- One of a pair of plates that take a cylinder's push into a grapple jaw. 600 a year.
- Datum: jaw pivot, x outward, y up, jaw open.
- It joins four places; the first three are round pieces welded into it:
  - pivot hub, 57 mm across, at (0, 0)
  - cross tube, 88.9 mm, at (141, -5)
  - cylinder pin's boss, 57.15 mm, at (-54, 102)
  - a 30 mm link pin, sitting directly in the plate, at (31, -72)
- The link pin's other support is a parallel plate 29 mm away; their holes must line up.
- Loads for each plate: 43 kN at the cylinder pin, square to its arm at worst, and 36 kN at the link pin, either way.
- Outdoors, painted.

The plate joins four centres, so its outline is a circle round each with straight tangents between them. That leaves no inside corners to start cracks.

The cylinder's push bends the arm most where it meets the hub: 43 kN × 87 mm = 3.7 kN m. The plate is at least 99 mm deep there, and at 15.88 mm thick it sees about 140 MPa. S355 is enough and welds easily.

Round the link pin the radius is 32 mm, which leaves 17 mm of steel on each side of the bored hole: 36,000/(2 × 17 × 15.88) = 67 MPa. The radii are 42 mm round the boss, 52 mm round the hub and 55 mm round the tube.

It is laser cut. The three holes for welded pieces are 0.4 mm oversize, so the parts slide together in the jig. The link pin's hole is bored after welding, in line with the neighbouring plate. Cut at the full 30 mm it would leave nothing to bore, so it is cut at 26 mm: that leaves 2 mm a side. The neighbouring plate's designer is asked to cut its hole at 26 mm too, so that both are bored to 30 mm in one setting.

The part in CadQuery (millimetres):

```python
"""Barrel lug."""

import math
import cadquery as cq

EAR_T = 15.88
WELD_PLAY = 0.4  # a cut hole is this much larger than the boss or tube that is welded into it
LUG_T = EAR_T
TUBE_AT = (141, -5)
TUBE_D = 88.9
LOW_LINK_AT = (31, -72)
RAM_AT = (-54, 102)
ROUND_TUBE, ROUND_PIVOT, ROUND_RAM = (*TUBE_AT, 55), (0, 0, 52), (*RAM_AT, 42)
LINK_NOSE = 32
BARREL_LUG = [ROUND_RAM, ROUND_PIVOT, (*LOW_LINK_AT, LINK_NOSE), ROUND_TUBE]
HUB_D = 57
LUG_BOSS_D = 57.15
LINK_PIN_D = 30
BORE_STOCK = 4  # the link pin's hole is cut this much smaller, then bored to size after welding


def tangents(circles):
    """The outline of arcs on the given circles and the tangents between them."""
    normals = [math.atan2(y1 - y0, x1 - x0) - math.acos((r0 - r1) / math.hypot(x1 - x0, y1 - y0))
               for (x0, y0, r0), (x1, y1, r1) in zip(circles, [*circles[1:], circles[0]])]
    on = lambda circle, a: (circle[0] + circle[2] * math.cos(a), circle[1] + circle[2] * math.sin(a))
    outline = cq.Workplane("XY").moveTo(*on(circles[0], normals[-1]))
    for k, circle in enumerate(circles):
        come, go = normals[k - 1], normals[k]
        sweep = (go - come) % math.tau
        outline = (
            outline
            .threePointArc(on(circle, come + sweep / 2), on(circle, go))
            .lineTo(*on(circles[(k + 1) % len(circles)], go))
        )
    return outline.close()


TUBE_HOLE = (TUBE_AT, TUBE_D + WELD_PLAY)
HUB_HOLE = ((0, 0), HUB_D + WELD_PLAY)
LUG_BOSS_HOLE = (RAM_AT, LUG_BOSS_D + WELD_PLAY)
holes = [HUB_HOLE, TUBE_HOLE, LUG_BOSS_HOLE, (LOW_LINK_AT, LINK_PIN_D - BORE_STOCK)]

profile = tangents(BARREL_LUG)
for centre, diameter in holes:
    profile = profile.moveTo(*centre).circle(diameter / 2)

result = profile.extrude(LUG_T / 2, both=True)
```
